The innermost of three concentric shafts in a robot's forearm takes the tool-roll drive from the elbow to the wrist. Stations in mm count rearward from the face of its front ball bearing.

- A mitre gear, bored 20, lies from -25 to -1, with a 1 mm shim behind it. It overhangs the bearing and must be drawn on from the front.
- Ball bearings bored 20: 0 to 14, 1,145 to 1,159 and 1,189 to 1,201. Support rings 2 mm thick stand on the inner sides of the first two.
- A drawn-cup needle bearing, bored 22, from 67 to 83, has no inner ring.
- The driven gear, bored 20, lies from 1,159 to 1,189. Both gears use 6 × 6 × 22 keys.
- The tube around the shaft is bored 27. The shaft goes in from the rear.
- Torque 22 N m, 55 at peak, at up to 1,500 rpm.
- 300 a year.

A bar 1,224 mm long is costly to machine all over, so most of it stays as drawn: 23 mm 42CrMo4, with 2 mm of air to the tube. Only the ends are turned and ground.

The front end steps from 20 to 22 and then to 23 mm. Each step lies behind the bearing that it serves, so the shaft slides in from the rear through the needle bearing. The needles run directly on the 22 mm journal, which is induction hardened there. The low steps give a ball bearing little shoulder; the support rings make up for it.

An M8 thread in the front end draws the mitre gear on. The shaft stops 1 mm short of the gear's face, so the screw's washer pulls on the gear.

At peak the key's flank bears 55 / 0.01 / (2.5 × 22) = 100 MPa. Between needle and rear bearing, 1,077 mm apart, the bar's first critical speed is about 2,400 rpm, well over 1,500.

CAD program (CadQuery, mm):

```python
"""T shaft. z runs rearward from the apex of the mitre gear's pitch cone; the face of the front ball bearing, station 0, lies at z = 43."""

import math
import cadquery as cq

LIGHT_PRESS = 0.012  # k5 on the 20 mm shafts
SHIM = 1  # as drawn; each is picked from 0.5 to 1.5, in steps of 0.05, to set a bevel mesh or a taper bearing's preload
BEARING_WIDTH = 14  # sealed deep groove ball bearing 6204-2RS C3
SUPPORT_RING = 2  # support ring DIN 988 S
SMALL_WASHER = 3  # shaft end washer DIN 440

# DIN 6885 key, form B: it has square ends and bears over its whole length
KEY_WIDTH, KEY_HEIGHT, KEY_LENGTH, KEY_DEPTH = 6, 6, 22, 3.5  # the T train: 40 MPa on its flank at rated torque, 99 at the peak
KEY_SLOT = KEY_LENGTH + KEY_WIDTH
SHAFT_KEYS = (30, 1217)

# END_SCREW draws a gear onto its shaft through an end washer
SCREW_D, SCREW_PITCH, SCREW_LENGTH, SCREW_GRIP = 8, 1.25, 20, 4
SCREW_CORE = 6.8
THREAD_DEPTH = math.ceil(SCREW_LENGTH - SCREW_GRIP + 1.5 * SCREW_PITCH)
DRILL_DEPTH = math.ceil(THREAD_DEPTH + 2 * SCREW_PITCH)
END_GAP = SCREW_GRIP - SMALL_WASHER

MITRE_FRONT, MITRE_BACK = 18, 42
FRONT_BEARING = MITRE_BACK + SHIM
REAR_BEARING = 1188
outside, start, end = 20, MITRE_FRONT + END_GAP, 1243
DRAWN_D = 23  # between its steps a shaft stays as drawn
FRONT_STEP = FRONT_BEARING + BEARING_WIDTH + SUPPORT_RING
REAR_STEP = REAR_BEARING - SUPPORT_RING
JOURNAL_D, JOURNAL_END = 22, 130
CHAMFER = 0.4

seat, middle, journal = (outside + LIGHT_PRESS) / 2, DRAWN_D / 2, JOURNAL_D / 2

shaft = (
    cq.Workplane("XZ")
    .polyline([
        (0, start),
        (seat - CHAMFER, start),
        (seat, start + CHAMFER),
        (seat, FRONT_STEP),
        (journal - CHAMFER, FRONT_STEP),
        (journal, FRONT_STEP + CHAMFER),
        (journal, JOURNAL_END),
        (middle, JOURNAL_END),
        (middle, REAR_STEP),
        (seat, REAR_STEP),
        (seat, end - CHAMFER),
        (seat - CHAMFER, end),
        (0, end),
    ])
    .close()
    .revolve(360, (0, 0), (0, 1))
)

# A key lies on the +x side of a shaft along z.
keyways = (
    cq.Workplane("YZ", origin=(outside / 2 - KEY_DEPTH, 0, 0))
    .pushPoints([(0, station) for station in SHAFT_KEYS])
    .slot2D(KEY_SLOT, KEY_WIDTH, 90)
    .extrude(2 * KEY_HEIGHT)
)

screw_hole = (
    cq.Workplane("XY", origin=(0, 0, start))
    .circle(SCREW_D / 2)
    .extrude(THREAD_DEPTH)
    .union(cq.Workplane("XY", origin=(0, 0, start)).circle(SCREW_CORE / 2).extrude(DRILL_DEPTH))
)

result = shaft.cut(keyways).cut(screw_hole)
```
